When a pool cleaner's pump stops, this flap must shut the filter's inlet so that the dirt stays in. From the centre of the opening, which is 160 x 21 mm in a flat shelf, a 3 mm rod lies 18.5 mm behind and 5.5 mm up, between cheeks 172.4 mm apart; the shelf ends 21 mm behind, and a torsion spring 5.2 mm across sits on the rod from 77 to 83 mm to the right, with one leg on the flap. A flow of about 13 m³/h lifts it, and it must stop at 70 degrees by itself; 20,000 a year, under water with sand.

A light, stiff plate opens at a small pressure and still lies flat on the shelf. I mould it in PP, 172 x 37 mm and 1.8 mm thick. It laps the opening by 6 mm at the sides and at least 7.5 mm front and rear. Six low ribs on top, running front to rear, keep it from bending across the opening.

An ear at each end takes the rod in a 3.3 mm hole, loose enough to let sand through. Behind the rod each ear has a tail that meets the shelf's rear edge at 70 degrees. The stop is then part of the flap, and the flap can't fall over backward and stay open.

A small upright rib beside the right ear keeps the spring's coil in its place on the rod. Two pins in the mould form the rod's holes.

The part in CadQuery (millimetres):

```python
"""Inlet flap, shut. x runs to the left, y to the rear, z up; the centre of the opening, level with the shelf's top, is at (0, -87, 165)."""

import math
import cadquery as cq

DRAFT = 1
SIDES = (1, -1)  # left, right
BAY_LOW = 33.5
CAN_WALL = 2
SHELF_Z = 165
CAN_FLOOR = BAY_LOW + 0.5 + CAN_WALL
CAN_FRONT = [(-66, SHELF_Z), (-54, CAN_FLOOR)]
FLAP_AXIS, FLAP_X, FLAP_FRONT, FLAP_OPEN, FLAP_RIB_PITCH = (-68.5, 170.5), 86, -106, 70, 26
SPRING_X = -77


def rib(x, y, z):
    """A drafted block between two values of each coordinate, narrowing upward."""
    return (
        cq.Workplane("XY", origin=(sum(x) / 2, sum(y) / 2, z[0]))
        .rect(x[1] - x[0], y[1] - y[0])
        .extrude(z[1] - z[0], taper=DRAFT)
    )


def span(middle, half):
    return middle - half, middle + half


FLAP_TOP = SHELF_Z + 1.8

y, z = FLAP_AXIS
edge = cq.Vector(*CAN_FRONT[0]) - cq.Vector(*FLAP_AXIS)
tail = edge.x * math.sin(math.radians(FLAP_OPEN)) + edge.y * math.cos(math.radians(FLAP_OPEN))  # it meets the shelf's edge when the flap is open

plate = cq.Sketch().rect(2 * FLAP_X, y - 0.5 - FLAP_FRONT).vertices("<Y").fillet(2)
flap = (
    cq.Workplane("XY", origin=(0, (FLAP_FRONT + y - 0.5) / 2, SHELF_Z))
    .placeSketch(plate)
    .extrude(FLAP_TOP - SHELF_Z, taper=DRAFT)
)
for k in range(6):
    flap = flap.union(rib(span(FLAP_RIB_PITCH * (k - 2.5), 0.6), (FLAP_FRONT + 1.5, y - 3), (FLAP_TOP - 0.5, FLAP_TOP + 1.5)))
flap = flap.union(rib(span(SPRING_X + 1.3, 0.7), (y - 9, y - 0.7), (FLAP_TOP - 0.5, z - 1.7)))  # keeps the spring beside the ear

for side in SIDES:
    # an ear with its tail
    ear = (
        cq.Workplane("YZ")
        .polyline([(y - 12, SHELF_Z + 0.5), (y - 0.6, SHELF_Z + 0.5), (y + 3.2, z + tail), (y + 7.5, z + tail), (y + 7.5, z + 1.6), (y + 1.5, z + 3.6), (y - 2.5, z + 3.6)])
        .close()
        .extrude(FLAP_X + 1, both=True)
        .intersect(rib(sorted((side * (FLAP_X - 2.7), side * (FLAP_X - 0.05))), span(y, 15), (SHELF_Z, z + 4)))
    )
    flap = flap.union(ear)

flap = flap.cut(cq.Workplane("YZ").center(y, z).circle(3.3 / 2).extrude(100, both=True))

result = flap
```
